A tablet in front of a wheelchair's rider stands on a vertical 19 mm tube, which this part holds on the outside of the left top rail. The rail is 22 mm wide and 34 mm high with 9 mm corner radii, and rises 3 degrees toward the front; the tube's axis is 31 mm outboard of its centre. A plainer half on the inboard side is drawn up by two M6 screws, 24 mm above and below the rail's centre. The tube must turn, lift out and lock by hand with an M6 knob; a knock of 50 N may land 330 mm above the rail. Between a seat support and a frame upright, 44 mm of rail is free; 300 are needed a year.

A knock of 50 N at 330 mm is 16.5 N m, and a deep socket takes that best. I mill the part from 6061-T6 flat bar, 62 mm high and 28 mm long along the rail, which fits the free 44 mm.

The socket is 19.2 mm wide and about 49 mm deep, closed at the bottom so that the tube always returns to its height. It is bored 3 degrees off square, which makes the tube vertical on the rising rail. Even at the top, where the tilt brings it nearest to one face, about 2.8 mm of wall remains.

The inboard side is milled to the rail's own outline, so it can't rotate. It stops 1 mm short of the rail's centre, which leaves the screws room to pull. Their threads are 14 mm deep and end before the socket.

The knob enters from outside through 8.4 mm of wall, enough thread for M6, and presses straight on the tube. The profile is milled from one end, and the holes enter from the inboard side, from outside and from the top: four set-ups on a three-axis mill. A casting would still need the three for its holes, and a mould besides, so at 300 a year milling wins.

CAD program (FreeCAD, mm):

```python
"""Outer jaw."""

import math
import FreeCAD as App
import Part
from FreeCAD import Vector

RAKE = 3
LIGHT_D = 19
RAIL_W = 22
RAIL_R = 9
TOP_H = 34
MOUNT_L = 28
MOUNT_H = 62
MOUNT_OUT = 31
MOUNT_SCREWS = (-24, 24)
MOUNT_BORE_L = 50
Y = Vector(0, 1, 0)


def sin(degrees):
    return math.sin(math.radians(degrees))


def cos(degrees):
    return math.cos(math.radians(degrees))


def tan(degrees):
    return math.tan(math.radians(degrees))


def way(heading):
    return Vector(cos(heading), 0, sin(heading))


def long_edges(shape):
    """The edges along X of a block centred on x = 0."""
    return [e for e in shape.Edges if abs(e.CenterOfMass.x) < 0.1]


MOUNT_BORE_D = LIGHT_D + 0.2
MOUNT_BORE = Part.makeCylinder(MOUNT_BORE_D / 2, MOUNT_BORE_L, Vector(MOUNT_H / 2 * tan(RAKE), MOUNT_OUT, MOUNT_H / 2) + way(90 - RAKE), way(-90 - RAKE))


def rail(height):
    block = Part.makeBox(MOUNT_L, RAIL_W, height, Vector(-MOUNT_L / 2, -RAIL_W / 2, -height / 2))
    return block.makeFillet(RAIL_R, long_edges(block))


JAW_GAP = 1
JAW_OUT = MOUNT_OUT + 18
JAW_WALL = JAW_OUT - MOUNT_OUT - MOUNT_BORE_D / 2
MOUNT_KNOB = Part.makeCylinder(6 / 2, JAW_WALL + 1, Vector(10 * tan(RAKE), JAW_OUT, 10), -Y)
OUTER_JAW_HOLES = [MOUNT_BORE, MOUNT_KNOB, *(Part.makeCylinder(6 / 2, 17, Vector(0, JAW_GAP, z), Y) for z in MOUNT_SCREWS)]


def make_outer_jaw():
    """Half of the clamp round the left top rail."""
    jaw = Part.makeBox(MOUNT_L, JAW_OUT - JAW_GAP, MOUNT_H, Vector(-MOUNT_L / 2, JAW_GAP, -MOUNT_H / 2))
    for side, r in ((-1, 8), (1, 2)):
        corner = Vector(0, JAW_OUT, side * MOUNT_H / 2)
        jaw = jaw.makeFillet(r, [e for e in long_edges(jaw) if (e.CenterOfMass - corner).Length < 0.1])
    jaw = jaw.cut(rail(TOP_H))
    for hole in OUTER_JAW_HOLES:
        jaw = jaw.cut(hole)
    return jaw.removeSplitter()


result = make_outer_jaw()
Part.show(result)
```
